Four of these carry the carriage of a robot's floor track. Two in line make a beam 3,620 mm long, and two such beams lie side by side. After welding, each length is milled on a table that takes 2 m.

Measured from the joint end, feet 160 mm wide are welded underneath at 245, 905 and 1,565 mm. A bar 60 mm wide for the rail is welded along the top. Brackets are welded to the flanks and need no holes. At the joint a splice bar, 220 × 80 × 20 mm, lies inside against one side wall, half in each length. Its M12 threads are 30 and 80 mm from the joint, 22 mm above and below mid-height.

A rail block presses down with up to 30 kN anywhere along it. Room: 100 mm wide, 160 high. Indoors; 800 a year.

Half of 3,620 is 1,810 mm, which fits the table. The splice bar has to go inside, so I take rectangular hollow section, 80 × 140 × 8 mm in S355. Its 124 mm of inner height clears the 80 mm bar, and the flat of its top, 48 mm wide, bears the middle of the rail's bar.

The worst place is the free end at the joint, 245 mm past the last foot. If the splice carried nothing, 30 kN there would give 7.35 kNm; over a section modulus of about 105,000 mm³ that is 70 MPa. Between feet it is 47 MPa. Strength is ample, and the height is there for stiffness.

The work is a saw cut at each end and four 13.5 mm holes through one wall, which leave the M12 screws some play while the two lengths are lined up. Everything else is welded on, so the tube needs no other machining.

The part in CadQuery (millimetres):

```python
"""Beam. The origin is the middle of the tube; the joint end is at y = -905, and the splice bar lies against the wall on the -x side."""

import cadquery as cq

CLEAR = {3: 3.4, 4: 4.5, 5: 5.5, 6: 6.6, 8: 9, 10: 11, 12: 13.5, 16: 17.5, 20: 22, 24: 26}
MODULE_L = 1810
BEAM_W, BEAM_H, BEAM_WALL = 80, 140, 8
SPLICE_L = 220


def box_tube(width, height, wall, length):
    outside = cq.Workplane("XZ").rect(width, height).extrude(length / 2, both=True).edges("|Y").fillet(2 * wall)
    inside = (
        cq.Workplane("XZ")
        .rect(width - 2 * wall, height - 2 * wall)
        .extrude(length / 2, both=True)
        .edges("|Y")
        .fillet(wall)
    )
    return outside.cut(inside)


def make_beam():
    splice_holes = (
        cq.Workplane("YZ", origin=(-BEAM_W / 2, -MODULE_L / 2 + SPLICE_L / 4, 0))
        .rarray(50, 44, 2, 2)
        .circle(CLEAR[12] / 2)
        .extrude(BEAM_WALL + 1)
    )
    return box_tube(BEAM_W, BEAM_H, BEAM_WALL, MODULE_L).cut(splice_holes)


result = make_beam()
```
